I need the cross-member that ties a drone's two body shells to its frames, right where the camera turret hangs. Take the deck's underside as height 0 and measure sideways from the centreline.

- Side frames: from 72 to 76 mm each side, top edge at 0, notched 17 mm deep from the top to receive your part.
- Deck: rests at 0 and reaches 118 mm each side.
- Turret: base 96 mm across, its top at −35, its centre 15 mm behind your front face.
- Shells, inside: half width about 79 at −100, 157 at the seam (+17) and 144 at +76.
- Seam strap: 1.5 mm thick and 38 mm wide inside the shell, centred at +19.

Both shells must be held. In a 3 g landing, packs and payload press on the deck with up to 240 N. The bay is dry but can see petrol vapour. 30 a year.

The turret sits exactly where a full bulkhead would go, so this one has to be a bridge. Between the frames I keep only the band from −33 to 0, which clears the turret's base by 2 mm. With all 240 N at mid-span over 148 mm, the moment is 8.9 N m on 4 × 33 mm, or 12 MPa, which birch plywood bears easily.

Outside the frames the part follows the shells, less a 0.15 mm glue line. Two horns rise past the deck's edges to +76, well over the seam, so the same piece holds the upper shell too. They start 119 mm out, clear of the deck. A shallow recess lets the seam strap pass.

Slots 4.2 mm wide run up from below to −17 and halve with the frames' notches, so the joint sets its own height. Each side has a 28 × 34 mm window. It is laser-cut from 4 mm plywood and varnished.

CAD program (build123d, mm):

```python
"""Front bulkhead. It bridges the turret.

z counts up from the drone's feet: the deck's underside, height 0 in the brief, is z = 236. y runs aft, and the front face is y = 410.
"""

import math
from bisect import bisect
from functools import cache
from build123d import *

BOND = 0.15  # glue line
PLAY = 0.2  # slots and printed seats
PLY = 4
THICK_PLY = 6
NOSE_Z, CHINE_RISE, POD_WALL = 232, (280, 560), 1.5  # the chine, where the two shells meet, rises from the nose to the wing
LEAN = {1: 0.08, -1: 0.15}  # of back and belly at the chine
POD = [  # y, half width, belly, back, fullness of belly and of back, width of the shoulder, depth of the waist under it
    (88, 9, 223, 241, 2, 2, 0, 0), (104, 28, 208, 262, 2.1, 2, 0, 0), (145, 58, 183, 298, 2.2, 2, 0, 0), (215, 95, 158, 343, 2.3, 2.1, 0, 0),
    (305, 130, 137, 386, 2.3, 2.15, 0, 0), (410, 157, 119, 420, 2.4, 2.25, 2, 0), (520, 171, 104, 441, 2.6, 2.4, 19, 8),
    (635, 177, 99, 453, 3, 2.55, 28, 42), (740, 182, 112, 463, 3.2, 2.7, 28, 56), (830, 188, 143, 470, 3.2, 2.85, 24, 62),
    (900, 193, 188, 471, 3, 2.95, 17, 60), (950, 180, 230, 457, 2.8, 2.95, 8, 46), (982, 118, 258, 416, 2.7, 2.8, 2, 24)]
POD_ENDS = (85, 992)
SHOULDER_Y, SHOULDER_RISE, SHOULDER_BAND, WAIST = (400, 760), 76, 50, (-16, 70)  # the waist draws in between these depths under the chine
CHINE_STRAP, CHINE_STRAP_AT, CHINE_STRAP_SLOPE = (1.5, 350, 38), (342, 246), 7.5  # a straight band inside the seam: its size; y, z of its middle
FRAME_X = 72
DECK_Z = 236
BULKHEADS = {"nose": (285, PLY, 205), "front": (410, PLY, 219), "middle": (570, PLY, 175), "arch": (638, THICK_PLY, 215)}  # y, thickness, height of the halving joint
FRAME_OUT = FRAME_X + PLY
HORN_Z = {"nose": 256, "front": 312}
DECK = [(54, 160), (76, 200), (94, 250), (116, 335), (118, 420), (146, 460), (146, 568)]  # half width, y
WING_Z = 280
TURRET_SPACER = (7, 35, 8)
TURRET_TOP = DECK_Z - TURRET_SPACER[1]
CUT = Mode.SUBTRACT
FAR = 2500


def around(middle, size):
    return middle - size / 2, middle + size / 2


def across(y):
    """The sketch plane (x, z) at station y; it faces forward."""
    return Plane.XZ.offset(-y)


def patch(us, vs, radius=0, mode=Mode.SUBTRACT):
    """A rectangle between limits, in the open sketch."""
    with Locations((sum(us) / 2, sum(vs) / 2)):
        size = abs(us[1] - us[0]), abs(vs[1] - vs[0])
        RectangleRounded(*size, radius, mode=mode) if radius else Rectangle(*size, mode=mode)


def curve(points):
    return Edge.make_spline([Vector(p) for p in points], parameters=list(range(len(points))))


def outline(*runs):
    """A closed wire: a spline through each run of points, and straight lines from one run to the next."""
    edges = []
    for run, following in zip(runs, runs[1:] + runs[:1]):
        if len(run) > 1:
            edges.append(curve(run) if len(run) > 2 else Edge.make_line(*run))
        if (Vector(run[-1]) - Vector(following[0])).length > 1e-6:
            edges.append(Edge.make_line(run[-1], following[0]))
    return Wire(edges)


def steps(first, last, count):
    return [first + (last - first) * k / count for k in range(count + 1)]


def ease(value, first, last):
    """0 up to first, 1 from last on, and a smooth step between."""
    t = min(max((value - first) / (last - first), 0), 1)
    return t * t * (3 - 2 * t)


def chine(y):
    return NOSE_Z + (WING_Z - NOSE_Z) * ease(y, *CHINE_RISE)


def pod_angle(y):
    """A measure along the pod that spreads its round ends out."""
    return math.acos(1 - 2 * (y - POD_ENDS[0]) / (POD_ENDS[1] - POD_ENDS[0]))


@cache
def pod_row(y):
    """The row at any station, on fair curves through the given ones."""
    knots, last = [pod_angle(row[0]) for row in POD], len(POD) - 1
    k = min(max(bisect(knots, pod_angle(y)), 1), last)
    step = knots[k] - knots[k - 1]
    t = (pod_angle(y) - knots[k - 1]) / step

    def rates(i):
        a, b = max(i - 1, 0), min(i + 1, last)
        return [(q - p) * step / (knots[b] - knots[a]) for p, q in zip(POD[a], POD[b])]

    return [a + (b - a) * ease(t, 0, 1) + t * (1 - t) * (p * (1 - t) - q * t) for a, b, p, q in zip(POD[k - 1], POD[k], rates(k - 1), rates(k))][1:]


def pod_depth(y, side):
    """From the chine to the back (side 1) or the belly (side -1), and that half's fullness."""
    _, belly, back, below, above, *_ = pod_row(y)
    return (back - chine(y), above) if side > 0 else (chine(y) - belly, below)


def flank(y, z, side):
    """The pod's half width at a height. The shoulder swells out of the back over the wing's root, and the waist draws in under it."""
    half, *_, shoulder, waist = pod_row(y)
    (depth, n), rise = pod_depth(y, side), side * (z - chine(y))
    if side > 0:
        ledge = SHOULDER_RISE * ease(y, *SHOULDER_Y)
        half += shoulder * (1 - ease(rise, ledge, ledge + SHOULDER_BAND))
    else:
        half += shoulder - waist * (ease(rise, *WAIST) - ease(0, *WAIST))
    return (half - LEAN[side] * rise) * (1 - min(abs(rise) / depth, 1) ** n) ** (1 / n)


def skin_x(y, z, depth=0.0, side=None):
    """The same, at a depth under the skin."""
    x, aft, up = (flank(y + dy, z + dz, side or (1 if z >= chine(y) else -1)) for dy, dz in ((0, 0), (0.1, 0), (0, 0.1)))
    return x - depth * math.hypot(1, (aft - x) / 0.1, (up - x) / 0.1)


def arch(y, side):
    """Points over the back or under the belly, from just past one chine to just past the other."""
    (depth, n), quarter = pod_depth(y, side), []
    for angle in steps(-math.pi / 40, math.pi / 2, 21):
        c, s = math.cos(angle), math.sin(angle)
        z = chine(y) + side * depth * s * (abs(c) ** n + abs(s) ** n) ** (-1 / n)
        quarter.append(Vector(flank(y, z, side) * (c > 1e-6), y, z))
    return quarter + [handed(p, -1) for p in quarter[-2::-1]]


def inset_arch(y, side, wall):
    """An arch, moved in by a wall measured square to the surface."""
    points, aft, moved = arch(y, side), arch(y + 0.1, side), []
    for k, p in enumerate(points):
        tangent = (points[min(k + 1, len(points) - 1)] - points[max(k - 1, 0)]).normalized()
        normal = Vector(tangent.Z, 0, -tangent.X) * side
        moved.append(p - normal * wall * math.hypot(1, (aft[k] - p).dot(normal) / 0.1))
    return moved


def lining(*stations, gap=BOND):
    """The two halves of the outline, as (x, z), that fits inside the shells at all these stations."""
    level, runs = chine(stations[0]), []
    half = min(skin_x(y, level, POD_WALL + gap, side) for y in stations for side in (1, -1))
    for side in (1, -1):
        arches = [inset_arch(y, side, POD_WALL + gap)[2:-2] for y in stations]
        points = [min(((p.X, p.Z) for p in row), key=lambda p: math.hypot(p[0], p[1] - level)) for row in zip(*arches)]
        runs.append([(half, level), *points, (-half, level)][::side])
    return runs


def handed(vector, side):
    x, y, z = Vector(vector)
    return Vector(side * x, y, z)


def chine_line(y, depth, spare):
    """Across the port strap at a station, from a little under its lower edge to as much over its upper, at a depth under its glued face."""
    middle = CHINE_STRAP_AT[1] + (y - CHINE_STRAP_AT[0]) * math.tan(math.radians(CHINE_STRAP_SLOPE))
    low, high = around(middle, CHINE_STRAP[2] + 2 * spare)
    sides = lambda k: (1, -1) if k == 3 else (1 if k > 3 else -1,)
    return [Vector(min(skin_x(y, z, POD_WALL + BOND + depth, side) for side in sides(k)), y, z)
            for k, z in enumerate(steps(low, chine(y), 3) + steps(chine(y), high, 3)[1:])]


def frame_slot(side):
    return side * (FRAME_X - PLAY / 2), side * (FRAME_OUT + PLAY / 2)


def bulkhead_blank(name, top, gap=BOND):
    """A bulkhead's outline up to a height, slotted for the frames and recessed for the chine straps."""
    y, thickness, joint = BULKHEADS[name]
    with BuildSketch() as blank:
        add(Face(outline(*lining(y, y + thickness, gap=gap))))
        patch((-FAR, FAR), (top, FAR))
        for side in (1, -1):
            patch(frame_slot(side), (0, joint))
            if y < CHINE_STRAP_AT[0] + CHINE_STRAP[1] / 2:
                edge = [(side * p.X, p.Z) for p in chine_line(y, CHINE_STRAP[0] + BOND / 2, 1)]
                add(Face(outline(edge[:4], edge[3:], [(side * FAR, edge[-1][1])], [(side * FAR, edge[0][1])])), mode=CUT)
    return blank.sketch


with BuildPart() as bulkhead:
    with BuildSketch(across(BULKHEADS["front"][0])):
        add(bulkhead_blank("front", HORN_Z["front"]))
        patch(around(0, 2 * DECK[3][0] + 6), (DECK_Z, FAR))
        patch(around(0, 2 * FRAME_OUT + PLAY), (0, TURRET_TOP + 2))
        for side in (1, -1):
            patch((side * 92, side * 120), (186, 220), 12)
    extrude(amount=-PLY)

result = bulkhead.part
```
